A folded steel console with stop buttons runs across the front of a machine. One of these brackets carries each end of it. y is forward-negative from the leg's front face, z up from the console's underside.

- The leg's face is flat for 22 mm inward and 17 mm outward of its slot. The slot runs upright on x = 0 and takes M5 nuts.
- The shell is 1.5 mm thick. Its outer line runs (y, z): (-1.3, 117), (-54, 77), (-54, 56), (-40, 44), (-40, 0), (0, 0). It slides on from the front and ends at x = 10.5.
- The shell's lower flange is screwed on from below with M4 at y = -26 and -10.
- Load: a person leans on one end with 200 N at y = -54.
- No fastener may show from the front once the shell is on.
- 240 a year.

The shell needs a solid former at each end, so I mill the cheek from 20 mm 6061 plate to the shell's inner line, 0.4 mm smaller except at the lower edge, which lies on the flange. It then slides in and still backs the sheet when someone leans on it.

Two M5 screws go in from the front, at z = 23 and 66, down 9.5 mm counterbores that leave 7 mm of metal under the heads. The shell hides them later. 200 N at 54 mm gives 10.8 N m. About the lower edge, the upper screw has a lever of 64.5 mm and pulls with 167 N, which is little for M5.

Two M4 threads 9 mm deep in the lower edge take the shell's flange. They end 6 mm below the nearest counterbore. The thin tip at the top is cut off flat at z = 113. The part is tumbled and anodised.

CAD program (build123d, mm):

```python
"""Console cheek."""

from build123d import *

PITCH = {3: 0.5, 4: 0.7, 5: 0.8, 6: 1.0, 8: 1.25}
TAP_DRILL = {3: 2.5, 4: 3.3, 5: 4.2, 6: 5.0, 8: 6.8}
CLEAR = {3: 3.4, 4: 4.5, 5: 5.5, 6: 6.6, 8: 9.0}
COUNTERBORE = {3: 6.2, 4: 7.6, 5: 9.5, 6: 11.0}
CONSOLE_SHEET = 1.5
CHEEK = 20
CONSOLE_LINE = [(-1.3, 117), (-54, 77), (-54, 56), (-40, 44), (-40, 0), (0, 0)]
CHEEK_SCREWS_Z = (23, 66)
CHEEK_GRIP = 7
CHEEK_TAPS_Y = (-26, -10)
WAYS = {"+X": (1, 0, 0), "-X": (-1, 0, 0), "+Y": (0, 1, 0), "-Y": (0, -1, 0), "+Z": (0, 0, 1), "-Z": (0, 0, -1)}
DOWN = (Align.CENTER, Align.CENTER, Align.MAX)
CUT = Mode.SUBTRACT


def on(face, level, spot=(0, 0)):
    """A place on the face that looks that way, z pointing out of it; spot holds the other two coordinates."""
    axis, point = "XYZ".index(face[1]), list(spot)
    point.insert(axis, level)
    return Location(Plane(tuple(point), x_dir=WAYS["+X" if axis else "+Y"], z_dir=WAYS[face]))


def about(size, middle=0):
    return middle - size / 2, middle + size / 2


def block(xs, ys, zs, mode=Mode.ADD):
    with Locations((sum(xs) / 2, sum(ys) / 2, sum(zs) / 2)):
        Box(abs(xs[1] - xs[0]), abs(ys[1] - ys[0]), abs(zs[1] - zs[0]), mode=mode)


def drilled(face, level, spots, d, depth):
    with Locations(*[on(face, level, spot) for spot in spots]):
        Cylinder(d / 2, depth, align=DOWN, mode=CUT)


def tapped(face, level, spots, m, depth, blind=False):
    drilled(face, level, spots, m, depth)
    if blind:
        drilled(face, level, spots, TAP_DRILL[m], depth + 2 * PITCH[m])


def counterbored(face, level, spots, m, depth, sunk):
    drilled(face, level, spots, CLEAR[m], depth)
    drilled(face, level, spots, COUNTERBORE[m], sunk)


def beside(line, distance):
    """The open line moved to its left."""
    points = [Vector(*p) for p in line]
    normals = [(b - a).normalized().rotate(Axis.Z, 90) for a, b in zip(points, points[1:])]
    pairs = zip([normals[0], *normals], [*normals, normals[-1]])
    return [tuple(p + (a + b) * (distance / (1 + a.dot(b))))[:2] for p, (a, b) in zip(points, pairs)]


def filleted(plane, corners, radii):
    """A polygon on a plane; radii: {corner: radius}."""
    with BuildSketch(plane) as outline:
        Polygon(*corners, align=None)
        for corner, radius in radii.items():
            fillet(outline.vertices().sort_by_distance((*corner, 0))[0], radius)
    return outline.sketch


inner = beside(CONSOLE_LINE, CONSOLE_SHEET + 0.4)
corners = [*inner[:4], (inner[4][0], CONSOLE_SHEET), (0, CONSOLE_SHEET), (0, inner[0][1])]
with BuildPart() as piece:
    extrude(filleted(Plane.YZ, corners, dict(zip(corners[1:5], (2, 2, 5.5, 2)))), CHEEK / 2, both=True)
    block(about(CHEEK), (-10, 0), (113, 120), CUT)
    counterbored("-Y", -60, [(0, z) for z in CHEEK_SCREWS_Z], 5, 60, 60 - CHEEK_GRIP)
    tapped("-Z", CONSOLE_SHEET, [(0, y) for y in CHEEK_TAPS_Y], 4, 9, blind=True)

result = piece.part
```
